Two of these discs, 6,000 a year, orbit inside a reducer and roll on forty fixed pins, 5 mm thick, on a 103 mm circle. Two crankshafts, 26.75 mm either side of the main axis, move them by 1 mm, half a turn apart; the output makes one turn for forty crank turns. Rollers fill the space from 21 mm eccentrics to a 29 mm track in the disc, and are 10 mm wide with their cage. Both discs share 20.6 mm of axial room. Through them pass a 16.8 mm pinion on the main axis and two posts of the output, each from a flat 17.5 mm from it out to a 41.5 mm radius, 38° to either side of the line square to the cranks, with corners rounded to 5 mm. A disc carries up to 418 N m at an emergency stop. Play between pins and flanks should be only a few thousandths of a millimetre. Grease must reach both sides.

Forty pins and a reduction of forty call for 39 lobes, shaped by the path of a pin. Flanks are relieved by 0.002 mm, which is the play; tips and roots, where a pin has little lever, by 0.02 mm.

Since the rollers run directly in the 29 mm bores, the disc is 100Cr6, forged, milled and hardened to 60 HRC. Bores and faces are ground, then the lobes from the bores.

At 10.2 mm wide, two discs leave 0.2 mm of end play. A 0.2 mm recess, 89 mm across, lets them touch only at their rims. The post windows are 1.5 mm larger all round, so 0.5 mm remains at full throw. The 19.5 mm centre hole clears the pinion by 0.35 mm, and leaves 2.5 mm to each bearing bore, the thinnest web.

An even number of pins lets the same disc, turned over and half round, serve twice. A notch marks timing; four holes pass grease.

CAD program (build123d, mm):

```python
"""Cycloid disc."""

from math import atan2, cos, isclose, pi, radians, sin, tan
from build123d import *

SMALL_EDGE = 0.3
PINS = 40
LOBES = PINS - 1
PIN_CIRCLE_R = 51.5
PIN_D = 5
THROW = 1
DISC_W = 10.2
FLANK_RELIEF, TIP_RELIEF = 0.002, 0.02
DISC_CENTRE_D, DISC_RECESS_D, DISC_RECESS = 19.5, 89, 0.2  # the discs touch at their rims only
DISC_NOTCH_D = 4  # for timing: it faces a root, and takes the assembly mandrel's key; each disc's notch points the way of its eccentrics
DISC_HOLE_D, DISC_HOLE_R, DISC_HOLE_ANGLE = 6.6, 39, 57  # grease passes here, and the fixture holds here
WINDOW_GAP = THROW + 0.5
CRANK_R = 26.75
CAGE_OD = 29
POST_INNER = 17.5
POST_OUTER = 41.5
POST_ANGLE = 38
POST_CORNER = 5
FROM_ABOVE = (Align.CENTER, Align.CENTER, Align.MAX)


def polar(r, angle):
    return r * cos(radians(angle)), r * sin(radians(angle))


def fourfold(r, angle):
    """Four places, mirrored about X and Y."""
    return [polar(r, a) for a in (angle, 180 - angle, 180 + angle, -angle)]


CRANKS = [(0, CRANK_R), (0, -CRANK_R)]
DISC_HOLES = fourfold(DISC_HOLE_R, DISC_HOLE_ANGLE)


def mouths(builder, d, *stations):
    """The round edges of diameter d at these stations."""
    return [e for e in builder.edges().filter_by(GeomType.CIRCLE)
            if isclose(e.radius, d / 2) and any(isclose(e.arc_center.Z, z) for z in stations)]


def post_outline(gap=0):
    """The post on +X; with a gap, its window in a disc."""
    inner = (POST_INNER, POST_INNER * tan(radians(POST_ANGLE)))
    outer = polar(POST_OUTER, POST_ANGLE)
    with BuildSketch() as outline:
        with BuildLine():
            Polyline(outer, inner, (inner[0], -inner[1]), (outer[0], -outer[1]))
            ThreePointArc((outer[0], -outer[1]), (POST_OUTER, 0), outer)
        make_face()
        fillet(outline.vertices(), POST_CORNER)
        if gap:
            offset(amount=gap)
    return outline.sketch


def cycloid(t):
    """The disc's outline, t from 0 to 2 pi: the path of a pin's centre, less the pin and the relief, which grows where a pin has little lever."""
    shortening = THROW * PINS / PIN_CIRCLE_R
    lean = atan2(sin(LOBES * t), 1 / shortening - cos(LOBES * t))
    lever = sin(lean) / shortening
    pin = PIN_D / 2 + FLANK_RELIEF + (TIP_RELIEF - FLANK_RELIEF) * (1 - lever ** 2) ** 4
    return (PIN_CIRCLE_R * cos(t) - pin * cos(t - lean) - THROW * cos(PINS * t),
            PIN_CIRCLE_R * sin(t) - pin * sin(t - lean) - THROW * sin(PINS * t))


def disc_outline():
    """One curve from each lobe's tip to the next, with its points closest in the root."""
    pitch = 2 * pi / LOBES
    steps = [0.15 * u + 0.35 * u * abs(u) for u in (i / 14 - 1 for i in range(29))]
    with BuildSketch() as outline:
        with BuildLine():
            for k in range(LOBES):
                Spline([cycloid((k + step) * pitch) for step in steps])
        make_face()
    return outline.sketch


with BuildPart() as disc:
    extrude(disc_outline(), DISC_W, dir=(0, 0, 1))
    with Locations((0, 0, DISC_W)):
        Cone(DISC_RECESS_D / 2, DISC_RECESS_D / 2 + DISC_RECESS, DISC_RECESS, align=FROM_ABOVE, mode=Mode.SUBTRACT)
    with BuildSketch():
        with PolarLocations(0, 2):
            add(post_outline(WINDOW_GAP))
    extrude(amount=DISC_W, mode=Mode.SUBTRACT)
    with Locations(Plane.XY.offset(DISC_W)):
        Hole(DISC_CENTRE_D / 2)
        with Locations((DISC_CENTRE_D / 2, 0)):
            Hole(DISC_NOTCH_D / 2)
        with Locations(*CRANKS):
            Hole(CAGE_OD / 2)
        with Locations(*DISC_HOLES):
            Hole(DISC_HOLE_D / 2)
    chamfer(mouths(disc, CAGE_OD, 0, DISC_W - DISC_RECESS), SMALL_EDGE)

result = disc.part
```
